- Where a 36 mm chromed rod leaves a hydraulic cylinder, this part closes the cylinder, guides the rod and holds its seals.
- Datum: the cylinder's end face, with a 63 mm bore and four M10 threads on an 86 mm circle.
- Inside, oil ports open into the bore from 34 mm below the face.
- Outside, the rod's eye comes to 69 mm from the face.
- To house: rod seal 36 × 46 × 7, wiper 36 × 44 × 4, slit guide strip 36 × 39 × 9.5, and an O-ring 58 × 3 toward the bore.
- Pressure: up to 207 bar. The rod moves 230 mm, many times an hour.
- Yearly need: 100.

Pressure acts on the ring between rod and bore: 2,099 mm² × 20.7 MPa = 43 kN. Four M10 screws share it, 11 kN each, through a flange 108 mm across and 16 mm thick.

A spigot 32 mm long centres the gland in the bore and ends just short of the oil ports. Its outer groove takes the O-ring, 22 mm below the face.

Inside, the order follows the rod outward. The guide strip sits deepest, where oil reaches it. Then comes the rod seal in a 46 mm groove, 8 mm long, and near the outer face the wiper in a 44 mm groove. Between grooves the bore is 36.2 mm, so the rod runs on the strip and never on the iron.

The gland is turned from ductile iron bar. The inner grooves can all be cut from the bore, and bore and spigot share one axis, which keeps the rod central.

The model, in CadQuery:

```python
"""Rod gland."""

import cadquery as cq

CLEARANCE = {3: 3.4, 4: 4.5, 5: 5.5, 6: 6.6, 8: 9, 10: 11, 12: 13.5, 16: 17.5, 20: 22, 24: 26}  # ISO 273, medium

BORE = 63
GLAND_SCREWS = (86, 4)  # a bolt circle, straddling the centre lines: diameter and count
ROD = 36
GUIDE_RING, GUIDE_RING_AT, GLAND_LAND = (39, 9.5), (-24, -14.3), ROD / 2 + 0.1  # guide tape: outside and width; its groove. The rod runs in it, clear of the iron
GLAND = [(GLAND_LAND, -32), (BORE / 2 - 1, -32), (BORE / 2 - 0.02, -31), (BORE / 2 - 0.02, -26), (BORE / 2 - 2.4, -26), (BORE / 2 - 2.4, -22), (BORE / 2 - 0.02, -22), (BORE / 2 - 0.02, 0), (54, 0), (54, 15), (53, 16),
         (GLAND_LAND + 1, 16), (GLAND_LAND, 15), (GLAND_LAND, 13.5), (ROD / 2 + 4, 13.5), (ROD / 2 + 4, 9.5), (GLAND_LAND, 9.5), (GLAND_LAND, 2), (ROD / 2 + 5, 2), (ROD / 2 + 5, -6), (GLAND_LAND, -6),
         (GLAND_LAND, GUIDE_RING_AT[1]), (GUIDE_RING[0] / 2, GUIDE_RING_AT[1]), (GUIDE_RING[0] / 2, GUIDE_RING_AT[0]), (GLAND_LAND, GUIDE_RING_AT[0])]  # from the cylinder's end face

pcd, count = GLAND_SCREWS

result = (
    cq.Workplane("XZ")
    .polyline(GLAND)
    .close()
    .revolve(360, (0, 0, 0), (0, 1, 0))
    .faces(">Z")
    .workplane(origin=(0, 0, 16))
    .polarArray(pcd / 2, 180 / count, 360, count)
    .hole(CLEARANCE[10])
)
```
